A hollow shaft carries a wrist drive through a robot's forearm, from a gear at the elbow to a reducer at the front. Two more shafts run inside it. Datum: the rear face of its only locating bearing; forward is positive.

- Bearing: bore 50, from 0 to 16 mm.
- Driving gear: hub bore 49.97 mm, from −40 to 0, with a keyway 14 mm wide and 2.1 deep. Another bearing in that hub ends at −40, and the inner shaft's circlip, 44 mm across, lies against it up to −38.5.
- Reducer's gear: a socket of 50.05 mm from 583 to 631 mm, with the same keyway. It has its own bearings, so lengthwise growth must be free.
- Lip seals for a 55 mm shaft, at 20 to 28 mm and 567 to 575 mm, both slid on from the front.
- Inner shaft: 35 mm outside, sealed at the front end by a 35 × 42 × 4 lip seal.
- 34 N m peak, 2,740 rpm. 400 a year.

Torque hardly matters: 34 N m on a section of 50 by 38 mm gives about 2 MPa. The neighbours set the diameters. A 38 mm bore leaves 1.5 mm round the inner shaft, and even under the 4 mm deep keyseats 2 mm of wall remains.

I start from drawn 42CrMo4 tube, a little over 55 mm outside to leave stock for grinding, and turn the ends to 50 mm. The middle finishes at 55 mm, which gives the bearing a shoulder at 16 mm and lifts the seals' tracks above the keyseats, so no lip crosses an edge. The tracks run at nearly 8 m/s, so the middle is induction-hardened and ground. Its front edge is a cone, 2 mm high and 6 long, that opens the seals' lips.

The rear end stops 2.5 mm short of the neighbouring bearing, and so 1 mm short of the circlip. The front end and the 55 mm shoulder each stop 1.5 mm short of the reducer's gear, so the tube can grow. A 42 mm counterbore there holds the small seal.

The model, in CadQuery:

```python
"""Roll tube. Z points forward; the datum, the locating bearing's rear face, is at z = 291."""

import cadquery as cq

RING_FIT = 0.012
CHAMFER = 0.5
SEAL_LEAD = (2, 6)  # DIN 3760: rise and length of the cone that opens a seal's lip

# DIN 6885, form A, 14 x 6 x 32: the tubes take the low form
KEY_WIDTH, KEY_LENGTH, KEY_IN_SHAFT = 14, 32, 4

R_SOCKET = (105, 153)
R_TUBE = 50
B_TUBE = 35

TUBE_BEARING_WIDTH = 10  # ball bearing 6907, 35 x 55 x 10
ROOT_BEARING_WIDTH = 16  # ball bearing 6010, 50 x 80 x 16
ROOT_BEARING_X = 291
NESTED_BEARING_X = 241
R_OUTPUT_X = 1027
END_FLOAT = 1.5
NESTED_BEARING_END = NESTED_BEARING_X + TUBE_BEARING_WIDTH
ROLL_TRACK, INNER_SEAL = 55, (B_TUBE, 42, 4)
ROLL_TUBE_END, ROLL_TRACK_END = (R_OUTPUT_X - z - END_FLOAT for z in R_SOCKET)

start = NESTED_BEARING_END + 2.5
shoulder = ROOT_BEARING_X + ROOT_BEARING_WIDTH
seal_seat = ROLL_TUBE_END - INNER_SEAL[2] - 1

r_root = (R_TUBE + RING_FIT) / 2
r_track = ROLL_TRACK / 2
r_end = R_TUBE / 2
r_bore = (B_TUBE + 3) / 2
r_seal = INNER_SEAL[1] / 2

outside = [
    (r_root - CHAMFER, start),
    (r_root, start + CHAMFER),
    (r_root, shoulder),
    (r_track - CHAMFER, shoulder),
    (r_track, shoulder + CHAMFER),
    (r_track, ROLL_TRACK_END - SEAL_LEAD[1]),
    (r_track - SEAL_LEAD[0], ROLL_TRACK_END),
    (r_end, ROLL_TRACK_END),
    (r_end, ROLL_TUBE_END - CHAMFER),
    (r_end - CHAMFER, ROLL_TUBE_END),
]
inside = [
    (r_bore + CHAMFER, start),
    (r_bore, start + CHAMFER),
    (r_bore, seal_seat - CHAMFER),
    (r_bore + CHAMFER, seal_seat),
    (r_seal, seal_seat),
    (r_seal, ROLL_TUBE_END - CHAMFER),
    (r_seal + CHAMFER, ROLL_TUBE_END),
]

result = (
    cq.Workplane("XZ")
    .polyline(outside + inside[::-1])
    .close()
    .revolve(360, (0, 0, 0), (0, 1, 0))
)

# keyseats along +X
for radius, z in ((r_root, 273.5), (r_end, ROLL_TUBE_END - 24)):
    key_face = cq.Plane(origin=(radius, 0, z), xDir=(0, 0, 1), normal=(1, 0, 0))
    result = result.cut(
        cq.Workplane(key_face)
        .slot2D(KEY_LENGTH, KEY_WIDTH)
        .extrude(KEY_IN_SHAFT, both=True)
    )
```
